Inside a spectrophotometer's housing, this part shields a beam splitter and a folding mirror from stray light; 1,200 are needed a year. In mm on the flat bench, from the point under the splitter, with x toward the monochromator, the two optics stand at (0, 0) and (0, -100) on mounts 75 high that reach from x -27 to 26 and y -126 to 24. The sample chamber's upright wall, taller than the mounts, stands at x -27.5 and carries two lenses of 25 diameter, which project 4.7 at y 0 and -100; the monochromator's wall stands at x 31 and sends in a beam up to 12 wide at y 0, 55 above the bench, which has M3 threads at (0, 42) and (0, -142).

Only three sides and the top need closing, because the chamber's wall already forms the fourth. The hood is therefore a folded cover of 1 mm aluminium 5052, laser cut and bent without tooling, and anodised black against reflections. Its open side ends 0.5 mm from the chamber's wall, so the two lenses project into it freely.

It is 80 mm high, which leaves 4 mm between its roof and the mounts. The long wall's outer face is at x 29. That leaves 2 mm to the monochromator and, inside, about 2 mm to the nearest mount. A 14 mm hole in this wall, 55 mm above the bench, passes the 12 mm beam with 1 mm to spare all round.

There is no room for feet along the long wall, so only the two end walls have them. They turn outward by 13 mm and carry one 3.4 mm hole each over the bench's threads, where a screwdriver reaches them from above.

Walls only as wide as their bends at the roof would let stray light in: the two upright corners beside the long wall would stand open by 1.4 mm over nearly their whole height. Below the roof's bends, the long wall is therefore 2 mm longer at each end, and the end walls and their feet reach 0.8 mm further toward it. That leaves a gap of 0.2 mm down each corner, a 1 mm relief hole at each roof corner, and an opening less than 0.3 mm high under each foot's bend.

The part in CadQuery (millimetres):

```python
"""Splitter hood, in the instrument's x and y, with z from the bench: the point on the bench under the splitter is (SPLIT_X, EXIT_Y, 0)."""

import cadquery as cq

BEAM = 55
EXIT_Y = 200
SPLIT_X = -64
HOOD = ((-91, -35), (66, 234), 80)
THIN = 1


def inset(span, by):
    return span[0] + by, span[1] - by


HOOD_SCREWS = [(SPLIT_X, y) for y in inset(HOOD[1], -8)]

(x0, x1), (y0, y1), high = HOOD
bend = 2 * THIN  # outer bend radius
gap = 0.2  # between the end walls and the side wall
foot = 12
middle = (y0 + y1) / 2

# Top with the two end walls and their feet
cover = (
    cq.Workplane("YZ", origin=(x0, 0, 0))
    .moveTo(middle, high)
    .lineTo(y1 - bend, high)
    .tangentArcPoint((y1, high - bend), relative=False)
    .lineTo(y1, bend)
    .tangentArcPoint((y1 + THIN, THIN), relative=False)
    .lineTo(y1 + THIN + foot, THIN)
    .lineTo(y1 + THIN + foot, 0)
    .lineTo(y1 + THIN, 0)
    .tangentArcPoint((y1 - THIN, bend), relative=False)
    .lineTo(y1 - THIN, high - bend)
    .tangentArcPoint((y1 - bend, high - THIN), relative=False)
    .lineTo(middle, high - THIN)
    .close()
    .extrude(x1 - THIN - gap - x0)
    .mirror("XZ", (0, middle, 0), union=True)
)

# Relief at the roof's corners: only the end walls and feet run on past the side wall's bend line
relief = cq.Workplane("XY", origin=(x1 - bend, middle, high - bend)).box(bend, y1 - y0 + bend, 2 * bend, centered=(False, True, False))
cover = cover.cut(relief)

# Side wall, folded down from the top
side = (
    cq.Workplane("XZ", origin=(0, y1 - bend, 0))
    .moveTo(x0, high)
    .lineTo(x1 - bend, high)
    .tangentArcPoint((x1, high - bend), relative=False)
    .lineTo(x1, 0)
    .lineTo(x1 - THIN, 0)
    .lineTo(x1 - THIN, high - bend)
    .tangentArcPoint((x1 - bend, high - THIN), relative=False)
    .lineTo(x0, high - THIN)
    .close()
    .extrude(y1 - y0 - 2 * bend)
)
# Below its bend the side wall covers the edges of the end walls, which closes the corners
closed = cq.Workplane("XY", origin=(x1 - THIN, middle, 0)).box(THIN, y1 - y0, high - bend, centered=(False, True, False))
cover = cover.union(side).union(closed)

# Screw holes in the feet, and the hole in the side wall where the beam enters
screws = cq.Workplane("XY").pushPoints(HOOD_SCREWS).circle(3.4 / 2).extrude(THIN)
beam_exit = cq.Workplane("YZ", origin=(x1, EXIT_Y, BEAM)).circle(14 / 2).extrude(-THIN)

result = cover.cut(screws).cut(beam_exit)
```
